This part encloses a small sensor controller on an upright board in a classroom robot, and has to come off while every lead stays plugged in. Behind it a base of 47.6 x 67.6 mm is fixed to the upright. Measured from the base's middle and the upright's face, the circuit board's top is at 10.1 mm and its tallest part at 17.8. Plugs up to 10.6 mm wide, in sockets 4.8 high on the board, leave at the left edge 18 and 7 below and 3 above the middle, at the right edge 18 and 6 below, and at the bottom edge in the middle and 11 to each side. A USB plug, 11 x 6 mm, enters centrally from above at height 16. The base takes 2.2 mm screws from the right, 8 and 22 above the middle at height 4.5. Ten a year.

The leads decide the shape: every opening for a plug runs out to the edge against the upright, so the cover slides on and off over plugs that are in place. It is a plain box, 52 x 72 x 25 mm with 2 mm walls, printed in PETG on its front face.

Inside it measures 48 x 68, which leaves 0.2 mm round the base. It is 23 mm deep, 5 mm more than the tallest part. One window serves each row of plugs, 15.9 mm high, and reaches 6 mm past the centre of the outermost plug. The USB opening is 13 wide and 20 high.

Three slots of 1.2 mm in the top wall let warm air out. Two 2.6 mm holes in the right wall take the screws, so the front stays whole.

The part in OpenSCAD (millimetres):

```openscad
// Controller cover.

$fn = 96;

SEAM_W = 0.6;
PCB_T = 1.6;
PRINT_WALL = 2;
PH_PITCH = 2;
RANGER_POLES = 4;
PH_SOCKET = [RANGER_POLES * PH_PITCH + 2, 4.8, 7];  // JST S4B-PH-K
USB_BODY = [11, 6, 15];
CASE_SIZE = [52, 72, 25];
CASE_VENT_X = [-23, -11];
CASE_VENT_W = 1.2;
CASE_VENT_Z = [7, 13, 19];
BOARD_LIFT = 8.5;
CASE_SCREWS = [[8, 4.5], [22, 4.5]];
BOARD_SOCKETS = [  // mouth and its bearing: six rangers, serial lead, sense lead
    [-11, -33, 270], [0, -33, 270], [11, -33, 270],
    [-23, -18, 180], [-23, -7, 180], [23, -18, 0],
    [-23, 3, 180], [23, -6, 0]
];
NANO_USB_Z = 5.9;
CORNER_R = 1;
eps = 0.01;

w = CASE_SIZE[0];
length = CASE_SIZE[1];
depth = CASE_SIZE[2];
top = BOARD_LIFT + PCB_T + PH_SOCKET[1] + 1;
rear = [length / 2 - PRINT_WALL - eps, length / 2 + eps];

function around(middle, size) = [middle - size / 2, middle + size / 2];

module block(x, y, z) {
    translate([x[0], y[0], z[0]])
        cube([x[1] - x[0], y[1] - y[0], z[1] - z[0]]);
}

// A block with rounded upright edges; r1 and r2 are its corner radii at the bottom and top.
module pad(z, r1 = CORNER_R, r2 = CORNER_R) {
    hull()
        for (x = [-1, 1], y = [-1, 1])
            translate([x * (w / 2 - CORNER_R), y * (length / 2 - CORNER_R), z[0]])
                cylinder(h = z[1] - z[0], r1 = r1, r2 = r2);
}

// the seam behind its face
module seam() {
    z = depth - PRINT_WALL;
    difference() {
        block(around(0, w + 2), around(0, length + 2), [z - SEAM_W - eps, z]);
        pad([z - SEAM_W - 2 * eps, z + 2 * eps],
            CORNER_R + 2 * eps, CORNER_R - SEAM_W - 2 * eps);
    }
}

difference() {
    pad([0, depth]);
    seam();

    for (z = CASE_VENT_Z)
        block(CASE_VENT_X, rear, around(z, CASE_VENT_W));

    block(around(0, w - 2 * PRINT_WALL), around(0, length - 2 * PRINT_WALL), [-eps, depth - PRINT_WALL]);

    for (angle = [0, 180, 270]) {  // a window for each row of plugs, open toward the upright
        xs = [for (s = BOARD_SOCKETS) if (s[2] == angle) s[0]];
        ys = [for (s = BOARD_SOCKETS) if (s[2] == angle) s[1]];
        block([min(xs) - 6, max(xs) + 6], [min(ys) - 6, max(ys) + 6], [-eps, top]);
    }

    block(around(0, USB_BODY[0] + 2), rear, [-eps, BOARD_LIFT + PCB_T + NANO_USB_Z + 4]);

    for (s = CASE_SCREWS)
        translate([w / 2 + eps, s[0], s[1]])
            rotate([0, -90, 0])
                cylinder(h = PRINT_WALL + 2 * eps, d = 2.6);
}
```
